The part sits between shaft and magnets in a servo motor's rotor and passes both torque and magnetic flux. Peak torque is 34 Nm, top speed 6000 rpm.

Datum: front end, on the axis. The shaft is solid steel, 32.04 mm across at this seat, and enters from the front. Eighteen arc magnets are glued on outside, in three rows of six: inner radius 28 mm, 4 thick, 30 long, 50° wide. Each row is set on by 6.7° from the last. Leave 0.1 mm for glue beneath them and 0.25 mm at each end of every row. A flat plate closes each end.

The rotor has to start and stop fast, so weight far from the axis counts against you, and it must be even all round for balance. The press and the magnet jig need something to hold it by angle. 3,000 a year.

Flux has to return between neighbouring poles, so the sleeve is magnetic steel; plain S235 does, since the field hardly changes as it turns with the magnets. It is turned from tube, bore and outside in one chucking, which keeps the magnets concentric with the shaft.

The bore is 32 mm, 0.04 tight. Even if only the 2 mm of wall inside the holes is counted, the fit holds about 400 Nm at a friction of 0.1. That is over ten times the peak, so there is no keyway to upset the balance.

The outside is 55.8 mm for the glue, and the length is 3 × 30 + 4 × 0.25 = 91 mm. Six 8 mm holes on a 44 mm circle run right through and take out about 0.2 kg. They lie near the middle of each pole, where the returning flux parts and least is lost. They also give press and jig their angle.

The model, in FreeCAD:

```python
"""Rotor sleeve. The press fit alone carries the torque, so the rotor is even all round; the holes clock it on the press and in the magnets' jig."""

import math
import FreeCAD as App
import Part
from FreeCAD import Vector

LEAD_IN = 0.5
STACK_L = 90
CORE_SEAT_D = 32
ROTOR_D, LIGHTENING_D, LIGHTENING_PCD = 64, 8, 44
POLES = 6
MAGNET_ROWS = 3
MAGNET_T = 4
MAGNET_BED = 0.1
MAGNET_GAP = 0.25
MAGNET_R = ROTOR_D / 2 - MAGNET_T
SLEEVE_D, SLEEVE_L = 2 * (MAGNET_R - MAGNET_BED), STACK_L + (MAGNET_ROWS + 1) * MAGNET_GAP


def polar(radius, angle):
    return radius * math.cos(math.radians(angle)), radius * math.sin(math.radians(angle))


def ring_of(pcd, count=4, start=45):
    return [polar(pcd / 2, start + k * 360 / count) for k in range(count)]


def ring(outside, bore, length, outer_break=0.0, inner_break=0.0):
    """A tube from z = 0 down, with its edges broken."""
    base = Vector(0, 0, -length)
    tube = Part.makeCylinder(outside / 2, length, base).cut(Part.makeCylinder(bore / 2, length, base))
    for d, size in ((outside, outer_break), (bore, inner_break)):
        if size:
            edges = [e for e in tube.Edges if isinstance(e.Curve, Part.Circle) and abs(e.Curve.Radius - d / 2) < 1e-4]
            tube = tube.makeChamfer(size, edges)
    return tube


LIGHTENING = ring_of(LIGHTENING_PCD, POLES, 30)

sleeve = ring(SLEEVE_D, CORE_SEAT_D, SLEEVE_L, LEAD_IN, LEAD_IN)
holes = [Part.makeCylinder(LIGHTENING_D / 2, SLEEVE_L, Vector(x, y, -SLEEVE_L)) for x, y in LIGHTENING]
sleeve = sleeve.cut(holes)

result = sleeve
Part.show(result)
```
